- Floor of a 25 kg indoor robot; everything hangs from it or stands on it. 2 a year.
- Datum: centre; x left, y back, mm.
- On top: posts, M5 from below (±62, ±30); battery M4 (0, 98), M5 (0, −98), sliding out forward over the surface; relay M3 (55, 115/155); charger M3 (−56, 103/165); earth M4 (−100, 84).
- Skirt: M4 on radius 191, at 0/120/240° ±12° and ±38°. A driver must pass upward on radius 191 at 30° and every 60° on.
- Below: castors M5 (±18, ±126/±174), 70 N each; rollers M5 (±97, ±122/±147); guard M5 (radius 168, ±14 across) at ±21° from front; sensors M3 (187, ±9) every 60°; 10 mm spring guides with M8 ends (±92, −70).
- Tyres 150 × 30 at x ±150, and brackets at x ±(114 to 126), 65 wide, rise through it.
- Leads pass near (±64, ±68).

One flat plate can hold every unit in place, so I laser-cut it from 5 mm mild steel, 400 mm across. Five millimetres takes tapped M3, M4 and M5 threads directly, so most units need no nuts. The steel adds about 4 kg low down, where it steadies the robot.

Bending is mild. A castor's 70 N, 154 mm from the posts, makes 10.8 N m. Across the 203 mm of metal left between the wheel openings, less two post holes, that is about 13 MPa.

The tyre windows are 38 × 154 mm, which leaves 4 mm beside each tyre. A 40 × 76 mm window joins each one for the bracket. Castor holes are countersunk on top, because the battery slides over them. Six slots in the rim let a driver reach the skirt's screws. Four 20 × 44 mm openings with 8 mm corners pass the leads and take a rubber edge. Threads are tapped in a jig and masked for painting.

The model, in FreeCAD:

```python
"""Base plate."""

import FreeCAD as App
import Part
from FreeCAD import Vector

DOWN = Vector(0, 0, -1)  # one of the robot's own sides
PLATE = 5
CLEAR = {2.5: 2.9, 3: 3.4, 4: 4.5, 5: 5.5, 6: 6.6}  # clearance holes
CLOSE = {6: 6.1, 8: 8.1}  # drilled holes that a shoulder screw seats on
CASTOR_TURNS = {"front": 0, "rear": 180}
CASTOR_HOLES = [(x, y) for x in (-18, 18) for y in (-174, -126)]
BASE_R = 200
WHEEL_D, WHEEL_W, TRACK = 150, 30, 300
BRACKET_X = 120
BRACKET_W = 76
BASE_SLOT, BASE_SLOT_X, BASE_SLOT_Y = (20, 44, 8), 64, 68  # openings for cables are width, height, corner radius
BASE_SLOTS = [(s * BASE_SLOT_X, t * BASE_SLOT_Y) for s in (-1, 1) for t in (-1, 1)]
BOND = (-100, 84)  # the screw that bonds the chassis to the battery's minus
POSTS = [(x, y) for x in (-62, 62) for y in (-30, 30)]
PIVOT_Y = -122
SPRING_X = 92
SPRING_Y = -70
SPRING_SEATS = [(-SPRING_X, SPRING_Y), (SPRING_X, SPRING_Y)]
TYRE_WINDOW, BRACKET_WINDOW, BRACKET_WINDOW_X = (WHEEL_W + 8, WHEEL_D + 4, 5), (40, BRACKET_W, 5), BRACKET_X + 7  # they clear tyres and brackets, which ride up and down on springs
ROLLER_Y = -150
ROLLER_HANGER_HOLES = [(97, ROLLER_Y + 3), (97, PIVOT_Y)]
SENSOR_TURNS = {"right rear": -120, "right": -60, "front": 0, "left": 60, "left rear": 120, "rear": 180}
HOLDER_HOLES = [(187, -9), (187, 9)]
STRAP_SCREW_Y = 98
HANGER_TURNS = (-21, 21)
HANGER_HOLES = [(168, -14), (168, 14)]
BOARD_HOLES = [(u, v) for u in (-45, 45) for v in (-40, 40)]
MODULES = {  # panel or base plate, middle, holes about it, thread, on standoffs
    "Control board": ("front", (0, 70), BOARD_HOLES, 3, True),
    "Computer": ("front", (-18, 200), [(u, v) for u in (-24.5, 24.5) for v in (-39, 19)], 2.5, True),
    "Amplifier": ("front", (35, 200), [(0, -18), (0, 18)], 3, True),
    "Motor driver": ("rear", (0, 55), [(u, v) for u in (-38, 38) for v in (-27, 27)], 3, True),
    "Relay": ("rear", (-24, 118), [(0, -20), (0, 20)], 3, False),
    "Servo converter": ("rear", (0, 182), [(-44, 0), (44, 0)], 3, False),
    "Logic converter": ("rear", (0, 238), [(-29, 0), (29, 0)], 3, False),
    "Brake relay": ("base", (55, 135), [(0, -20), (0, 20)], 3, False),
    "Charge controller": ("base", (-56, 134), [(0, -31), (0, 31)], 3, False),
}
BANDS, BELLS = (0, 120, 240), (60, 180, 300)  # middles, in degrees from the front, of the skirt's pieces: a band round this plate and a bell above it, each in thirds
BAND_SCREW_R = 191
BAND_LUGS = (-38, -12, 12, 38)
BELL_LUGS = (-30, 30)


def turned(angle):
    return App.Placement(Vector(0, 0, 0), App.Rotation(Vector(0, 0, 1), angle))


def moved(x, y):
    return App.Placement(Vector(x, y, 0), App.Rotation())


def around(turn, r=0):
    """A place at r from the robot's middle, so many degrees from the front, with x outward."""
    return turned(turn - 90) * moved(r, 0)


def countersink_d(thread):
    """For ISO 10642 heads."""
    return 2.24 * thread + 0.1


def countersinks(points, way, thread):
    r = countersink_d(thread) / 2
    return [Part.makeCone(r, 0, r, p, way) for p in points]


def spots(place, points):
    """Where points of a placed piece lie."""
    return [place.multVec(Vector(x, y, 0)) for x, y in points]


def castor_holes():
    return [p for turn in CASTOR_TURNS.values() for p in spots(turned(turn), CASTOR_HOLES)]


def window(x, y, width, height, radius):
    """A block with rounded corners, centred on x, y."""
    box = Part.makeBox(width, height, PLATE, Vector(x - width / 2, y - height / 2, 0))
    return box.makeFillet(radius, [e for e in box.Edges if e.BoundBox.ZLength > PLATE / 2])


def slot(width, height):
    """A block with round ends, centred on the origin, long in x."""
    r = height / 2
    c = width / 2 - r
    wire = Part.Wire([
        Part.LineSegment(Vector(-c, -r, 0), Vector(c, -r, 0)).toShape(),
        Part.Arc(Vector(c, -r, 0), Vector(c + r, 0, 0), Vector(c, r, 0)).toShape(),
        Part.LineSegment(Vector(c, r, 0), Vector(-c, r, 0)).toShape(),
        Part.Arc(Vector(-c, r, 0), Vector(-c - r, 0, 0), Vector(-c, -r, 0)).toShape(),
    ])
    return Part.Face(wire).extrude(Vector(0, 0, PLATE))


def make_base_plate():
    m3 = [p for turn in SENSOR_TURNS.values() for p in spots(around(turn), HOLDER_HOLES)]
    m3 += [p for on, middle, pattern, *_ in MODULES.values() if on == "base" for p in spots(moved(*middle), pattern)]
    m4 = [p for turn in BANDS for lug in BAND_LUGS for p in spots(around(turn + lug), [(BAND_SCREW_R, 0)])]
    m4 += [Vector(0, STRAP_SCREW_Y, 0), Vector(*BOND, 0)]
    m5 = [Vector(s * x, t * y, 0) for s in (-1, 1) for t in (-1, 1) for x, y in ROLLER_HANGER_HOLES]
    m5 += [Vector(0, -STRAP_SCREW_Y, 0)]
    m5 += [p for turn in HANGER_TURNS for p in spots(around(turn), HANGER_HOLES)]
    posts = [Vector(x, y, 0) for x, y in POSTS]
    spring_seats = [Vector(x, y, 0) for x, y in SPRING_SEATS]

    plate = Part.makeCylinder(BASE_R, PLATE)
    openings = [window(x, 0, *TYRE_WINDOW) for x in (-TRACK / 2, TRACK / 2)]
    openings += [window(x, 0, *BRACKET_WINDOW) for x in (-BRACKET_WINDOW_X, BRACKET_WINDOW_X)]  # bracket, bearing housing, motor plate and its screws rise into it
    openings += [slot(30, 12).transformed(around(turn + lug, BASE_R).toMatrix()) for turn in BELLS for lug in BELL_LUGS]  # a driver's way to the bell's screws
    openings += [window(x, y, *BASE_SLOT) for x, y in BASE_SLOTS]  # motor, encoder and sensor leads
    plate = plate.cut(openings)

    holes = []
    for points, d in ((m3, 3), (m4, 4), (m5, 5), (posts + castor_holes(), CLEAR[5]), (spring_seats, CLOSE[8])):
        holes += [Part.makeCylinder(d / 2, PLATE, p) for p in points]
    plate = plate.cut(holes)
    plate = plate.cut(countersinks([p + Vector(0, 0, PLATE) for p in castor_holes()], DOWN, 5))  # the battery slides over these screws
    return plate.removeSplitter()


result = make_base_plate()
Part.show(result)
```
